In a prosthetic knee, this link ties the thigh-side head to the shin on the outer side. 800 are needed a year.

Datum: the upper pivot's centre, with distances outward from the knee's middle plane.
- Upper pivot: a fixed 8 mm journal. Its head is 12 mm across and 1.5 mm thick, and its outer face lies 22.95 mm out. The link turns on it.
- Lower pivot: 92 mm away. A 10 mm pin ends 19.5 mm out, tapped M5. The link must be fast on it.
- The hubs of head and shin end 15.45 mm out; another moving link begins at 23.5 mm.
- At full bend, the corner of the socket adapter comes within 5.3 mm of the line of centres on its rear side, 57 mm from the upper pivot. The adapter can be tilted 7° for alignment: leaned fully back, its corner comes within 1.1 mm, 52 mm from the upper pivot.
- Part-way through the bend, the cap of the hydraulic cylinder comes within 16.1 mm of the line of centres on its front side, 45 mm from the upper pivot.
- Full bend ends on a rubber pad in the head, 6 mm across, which the link's rear edge meets. The pad's axis then lies 10.1 mm behind the line of centres, 10.8 mm along it from the upper pivot.
- Pull: 900 N at toe-off. Rain and sweat.

The socket adapter's corner decides the shape. A straight bar wide enough for a 10 mm pin would reach it, so the link bows forward. A rear edge 2.5 mm behind the line of centres at mid-length would leave about 2 mm at the corner while the adapter stands straight, but leaned fully back, the adapter would run 1.6 mm into it. So the rear edge is hollowed to 1 mm in front of the line of centres, deepest 56 mm below the upper pivot. That leaves 1.9 mm at the corner with the adapter leaned fully back, and about 6 mm with it straight.

In front, the link stands 14 mm off the line of centres, 2 mm clear of the cylinder's cap, so it can't bow further. Near the upper pivot its rear edge widens again, and presses the head's pad in by 0.4 mm at full bend.

The waist is 12.7 × 6.5 mm, with its middle 7.4 mm off the line of pull. Stress is 900/83 + 900 × 7.4/175 = 49 MPa, so 7075-T6 has ample margin. It is milled from plate and anodised against sweat.

The body lies from 16.5 to 23 mm out. That leaves 1.05 mm inboard for a bush flange and 0.5 mm outboard. The upper hole is 10 mm for a thin composite bush, with a recess 12.5 mm wide and 1.7 mm deep that sinks the journal's head. Below, the pin bottoms in a seat 3 mm deep, and a countersunk M5 screw draws it home. The outer edges are rounded by 1 mm.

The model, in FreeCAD:

```python
"""Outer rear link. Bowed forward, to make room for the socket adapter at full flexion. It turns on a stud above, and is fast on a pin below.

The origin lies midway between the pivots, in the knee's middle plane: the upper pivot is at z = 46, the front toward -x and the outer side toward -y.
"""

import math
import FreeCAD as App
import Part
from FreeCAD import Vector

END_PLAY = 0.05  # beside each thrust face
FREE_PLAY = 0.15  # under the stud's head
CLEARANCE = {5: 5.5, 6: 6.6, 8: 9}
SUNK_HEAD = {5: 11.2, 6: 13.4}  # ISO 10642
REAR_LINK_L = 92
PIN = 10
PIN_IN = 3
PIN_SCREW = 5
PIN_EDGE = 0.3
BUSH_WALL = 1  # also the thickness of the bushes' flanges
STUD_BUSH = (8, 5.5, 15)  # composite bush: bore, length, flange
STUD_SEAT = STUD_BUSH[0] + 2 * BUSH_WALL
LINK_T = 6.5
NARROW = 16.5
STUD_HEAD = (12, 1.5)
STUD_ROOM = 12.5
STUD_ROOM_DEPTH = END_PLAY + STUD_HEAD[1] + FREE_PLAY
REAR_END_R, REAR_BELLY, REAR_HOLLOW, REAR_EDGE_R = 9.5, (186, 0, 200), (49, -10, -50), 1  # the hollow clears the socket adapter when that is leaned fully back


def on_pivot(pivot, y, side):
    """A place on a cross axis, y off the middle on that side, and the direction outward."""
    return Vector(pivot[0], side * y, pivot[1]), Vector(0, side, 0)


def hole(shape, d, depth, place, mouth=0.0):
    """Cuts a hole that goes in against the place's direction; mouth is the diameter of a 90 degree countersink."""
    point, outward = place
    shape = shape.cut(Part.makeCylinder(d / 2, depth, point - outward * depth, outward))
    if mouth:
        sink = (mouth - d) / 2
        shape = shape.cut(Part.makeCone(d / 2, mouth / 2, sink, point - outward * sink, outward))
    return shape


def belt(*pulleys):
    """The face inside a belt that runs anticlockwise round (x, z, radius); a negative radius is a hollow corner, 0 a sharp one."""
    def rim(pulley, way):
        u, v, r = pulley
        return Vector(u + r * math.sin(way), 0, v - r * math.cos(way))

    runs = []
    for start, end in zip(pulleys, pulleys[1:] + pulleys[:1]):
        (u0, v0, r0), (u1, v1, r1) = start, end
        way = math.atan2(v1 - v0, u1 - u0) + math.asin((r0 - r1) / math.hypot(u1 - u0, v1 - v0))
        runs.append((start, end, way))
    edges = []
    for (start, end, way), (_, _, onward) in zip(runs, runs[1:] + runs[:1]):
        edges.append(Part.LineSegment(rim(start, way), rim(end, way)).toShape())
        if end[2]:
            # anticlockwise round a pulley, clockwise round a hollow
            turn = (onward - way) % math.tau if end[2] > 0 else -((way - onward) % math.tau)
            edges.append(Part.Arc(rim(end, way), rim(end, way + turn / 2), rim(end, onward)).toShape())
    return Part.Face(Part.Wire(edges))


def across(outline, y0, y1):
    """Extrudes a side view from y0 to y1."""
    return outline.translated(Vector(0, y0, 0)).extrude(Vector(0, y1 - y0, 0))


def pin_seat(shape, pivot, inner, floor, outer, side):
    """The pin's end stops on the floor of its seat, and a screw draws it home."""
    shape = hole(shape, PIN, floor - inner, on_pivot(pivot, -inner, -side), mouth=PIN + 2 * PIN_EDGE)
    return hole(shape, CLEARANCE[PIN_SCREW], outer - inner, on_pivot(pivot, outer, side), mouth=SUNK_HEAD[PIN_SCREW])


REAR_ENDS = [(0, way * REAR_LINK_L / 2) for way in (1, -1)]

upper, lower = REAR_ENDS
link = across(belt((*upper, REAR_END_R), REAR_BELLY, (*lower, REAR_END_R), REAR_HOLLOW), -NARROW - LINK_T, -NARROW)
outer_edges = [e for e in link.Edges if abs(e.CenterOfMass.y + NARROW + LINK_T) < 0.01]
link = link.makeFillet(REAR_EDGE_R, outer_edges)
link = hole(link, STUD_SEAT, LINK_T, on_pivot(upper, -NARROW, 1), mouth=STUD_SEAT + 2 * BUSH_WALL)
link = hole(link, STUD_ROOM, STUD_ROOM_DEPTH, on_pivot(upper, NARROW + LINK_T, -1))
link = pin_seat(link, lower, NARROW, NARROW + PIN_IN, NARROW + LINK_T, -1)

result = link
Part.show(result)
```
